- The visible abdomen, thorax and head of a spider that jumps 0.6 m. The boom under it, not the foam, carries another 0.8 kg of dressing.
- Datum: middle of the leg roots; x forward, z up.
- Inside: a steel spine 10 mm thick, z -6 to 4, x -165 to 42. Screws enter its underside near the legs. Two 12 mm studs at x = -60 and -120 run down to z = -44, where a boom begins.
- Legs: eight, up to 18.6 mm thick inside the body, rooted at (32, ±26), (12, ±32), (-10, ±31) and (-31, ±26), pointing 60, 85, 98 and 110° from ahead.
- Fangs: 18 mm collars with pegs 6 x 12 mm, at x = 87, y ±19, z = 17. The collars swell to 19.6 mm at x = 96.
- Spout: 6 mm tube along x at z = -12, removed downward with its nozzle, a block 20 mm wide screwed under the spine from x = 12 to 42, down to z = -20.
- Eyes: three pairs, 11, 8 and 5 mm.
- Light, soft to the touch, unharmed by mist; 100 a year.

The figure is thrown upward, so every gram costs lifting force. Self-skinning foam gives a light core and a closed black skin in one step. It is cast round the spine and studs, which then need no glue. At this volume a simple mould has to do: it parts at the widest line, which is level round the abdomen and rises 6° along the thorax. One slide forms the fang seats.

The abdomen is 183 mm long, 172 mm wide and 128 mm high. Its belly ends at z = -42, 2 mm above the boom's seat.

Behind the chin, the thorax is cut flat at z = -6. The spine's underside stays bare there, so the leg and nozzle screws can be reached. The leg notches, 19.2 mm wide, are open below so that the mould's lower half can form them, and the 6.8 mm spout groove so that the nozzle comes off downward.

The eye seats and the fangs' peg holes have 0.2 mm of play for glue. The fang seats are 20 mm wide, to clear the collars by 0.2 mm all round at their widest, 19.6 mm. Seats of 18.4 mm would clear only the collars' 18 mm roots, and the swelling would run 0.6 mm into the head.

CAD program (build123d, mm):

```python
"""Body. Abdomen, thorax and head: one moulding of black self-skinning foam round the spine."""

import functools
from bisect import bisect
from itertools import accumulate
from math import cos, hypot, pi, radians, sin, sqrt, tan
from build123d import *

STUD_X = (-60, -120)
STUD_D = 12
STUD_DROP = 44
ABDOMEN_X, ABDOMEN_Z, ABDOMEN_FRONT, ABDOMEN_REAR, ABDOMEN_W, ABDOMEN_H = -118, 22, 81, 102, 86, 64
THORAX_LOBES = ((-3, 55, 48, 39), (42, 44, 29, 29), (70, 30, 29, 29))  # carapace, neck, head: x and half length, width, height
THORAX_Z, THORAX_RISE = 9, 6  # the widest line's height at x = 0, and its slope in degrees
HEAD_X, HEAD_R = THORAX_LOBES[2][:2]
HEAD_Z = THORAX_Z + HEAD_X * tan(radians(THORAX_RISE))
CHIN_X = 50
RIDGE_X, RIDGE_Z, RIDGE_R, RIDGE_W = 79, 17, 20, 8  # the ridge that runs down between the eyes
MOUTH_X, MOUTH_Z, MOUTH_R = 97, 3, 9
SPINE_T, SPINE_BOTTOM, SPINE_NOSE, SPINE_FACET, SPINE_TAIL, SPINE_TONGUE = 10, -6, (42, 20), 22, -165, 22
EYES = ((11, 26, 34), (8, 42, 58), (5, 100, 62))  # diameter, degrees to the side, degrees up
EYE_SEAT = HEAD_R - 1.6
FANG_X = 87
FANG_Y = 19
FANG_Z = 17
FANG_SWELL = 9.8  # the collar's radius at its widest, inside the head
PEG_D = 6
PEG_L = 12
NOZZLE_DROP = 6
NOZZLE_Z = SPINE_BOTTOM - NOZZLE_DROP
SPOUT_D = 6
SPOUT_L = 60
LEG_SPREAD = (60, 85, 98, 110)  # degrees from straight ahead
COXA_R = 9
LOW = (Align.CENTER, Align.CENTER, Align.MIN)
HIGH = (Align.CENTER, Align.CENTER, Align.MAX)


def lobed(lobes, height, seam, blend=10, count=44):
    """A smooth body along x: ellipsoid lobes (x, half length or (rear, front), half width, half height) run together about the line z = height(x)."""
    lobes = [(c, a if isinstance(a, tuple) else (a, a), b, h) for c, a, b, h in lobes]
    start, end = min(c - a[0] for c, a, _, _ in lobes) + 0.08, max(c + a[1] for c, a, _, _ in lobes) - 0.08

    def row(x):
        full = [sqrt(max(1 - ((x - c) / a[x > c]) ** 2, 0)) for c, a, _, _ in lobes]
        return (x, *(sum((f * lobe[k]) ** blend for f, lobe in zip(full, lobes)) ** (1 / blend) for k in (2, 3)))

    fine = [row(start + (end - start) * (1 - cos(pi * k / 2000)) / 2) for k in range(2001)]
    run = [0, *accumulate(hypot(b[0] - a[0], b[1] - a[1]) for a, b in zip(fine, fine[1:]))]
    rows = [fine[min(bisect(run, run[-1] * k / count - 1e-9), 2000)] for k in range(count + 1)]
    circle = Wire.make_circle(1, Plane(origin=(0, 0, 0), x_dir=seam, z_dir=(1, 0, 0)))
    return Solid.make_loft([circle.transform_geometry(Matrix([[1, 0, 0, x], [0, w, 0, 0], [0, 0, h, height(x)]])) for x, w, h in rows])


def spine_corners():
    """The hub's left edge, front to back: one facet square to each leg."""
    corners = [Vector(SPINE_NOSE)]
    for spread in LEG_SPREAD:
        corners.append(corners[-1] + Vector(-sin(radians(spread)), cos(radians(spread))) * SPINE_FACET)
    return corners


def root_plane(side, pair):
    """At a leg's root on the hub; z points out along the leg, x up."""
    a, b = spine_corners()[pair : pair + 2]
    spread = radians(LEG_SPREAD[pair])
    return Plane(origin=((a.X + b.X) / 2, side * (a.Y + b.Y) / 2, 0), x_dir=(0, 0, 1), z_dir=(cos(spread), side * sin(spread), 0))


ROOTS = [root_plane(side, pair) for side in (-1, 1) for pair in range(4)]


def spine_outline():
    left = [*((c.X, c.Y) for c in spine_corners()), (-50, SPINE_TONGUE / 2), (SPINE_TAIL + 30, SPINE_TONGUE / 2), (SPINE_TAIL + 16, 24), (SPINE_TAIL, 24)]
    with BuildSketch(Plane.XY.offset(SPINE_BOTTOM)) as outline:
        Polygon(*left, *((x, -y) for x, y in reversed(left)), align=None)
    return outline.sketch


STUD_SHOULDER = STUD_DROP + SPINE_BOTTOM


@functools.cache
def armature():
    """The room that spine and studs take in the body."""
    with BuildPart() as part:
        extrude(spine_outline(), amount=SPINE_T)
        with Locations(*((x, 0, SPINE_BOTTOM) for x in STUD_X)):
            Cylinder(STUD_D / 2, STUD_SHOULDER, align=HIGH)
    return part.part


def widest_line(x):
    return THORAX_Z + x * tan(radians(THORAX_RISE))


@functools.cache
def leg_notches():
    """Open below, one over each leg's root."""
    r = COXA_R + 0.6
    with BuildPart() as part:
        with BuildSketch(*ROOTS):
            Circle(r)
            Rectangle(30, 2 * r, align=(Align.MAX, Align.CENTER))
        extrude(amount=30)
    return part.part


@functools.cache
def spout_groove():
    """Open below, so that the nozzle comes off downward."""
    r = SPOUT_D / 2 + 0.4
    with BuildPart() as part:
        with BuildSketch(Plane.YZ.offset(CHIN_X - 2)):
            with Locations((0, NOZZLE_Z)):
                Circle(r)
                Rectangle(2 * r, 20, align=(Align.CENTER, Align.MAX))
        extrude(amount=SPOUT_L)
    return part.part


def eye_plane(side, aside, up):
    way = Vector(cos(radians(up)) * cos(radians(aside)), side * cos(radians(up)) * sin(radians(aside)), sin(radians(up)))
    return Plane(origin=Vector(HEAD_X, 0, HEAD_Z) + way * EYE_SEAT, z_dir=way)


@functools.cache
def fang_seats():
    with BuildPart() as part:
        with Locations(*(Plane.YZ.offset(FANG_X).shift_origin((FANG_X, y, FANG_Z)) for y in (-FANG_Y, FANG_Y))):
            Cylinder(FANG_SWELL + 0.2, 30, align=LOW)
            Cylinder(PEG_D / 2 + 0.1, PEG_L + 1, align=HIGH)
    return part.part


@functools.cache
def body_outside():
    with BuildPart() as part:
        add(lobed(THORAX_LOBES, widest_line, (0, 0, -1)))
        with BuildSketch(Plane.XZ):  # the flat underside behind the chin
            Polygon((-70, SPINE_BOTTOM), (-70, -40), (CHIN_X + 35, -40), (CHIN_X, SPINE_BOTTOM), align=None)
        extrude(amount=60, both=True, mode=Mode.SUBTRACT)
        with Locations((RIDGE_X, 0, RIDGE_Z)):
            Torus(RIDGE_R, RIDGE_W / 2, rotation=(90, 0, 180))
        with Locations((MOUTH_X, 0, MOUTH_Z)):
            Sphere(MOUTH_R, rotation=(0, 0, 180))
        for room in (leg_notches(), fang_seats(), spout_groove()):
            add(room, mode=Mode.SUBTRACT)
        for d, aside, up in EYES:
            with Locations(*(eye_plane(side, aside, up) for side in (-1, 1))):
                Cylinder(d / 2 + 0.1, 8, align=LOW, mode=Mode.SUBTRACT)
        add(lobed([(ABDOMEN_X, (ABDOMEN_REAR, ABDOMEN_FRONT), ABDOMEN_W, ABDOMEN_H)], lambda x: ABDOMEN_Z, (0, 0, -1), count=28))
    return part.part


with BuildPart() as part:
    add(body_outside())
    add(armature(), mode=Mode.SUBTRACT)

result = part.part
```
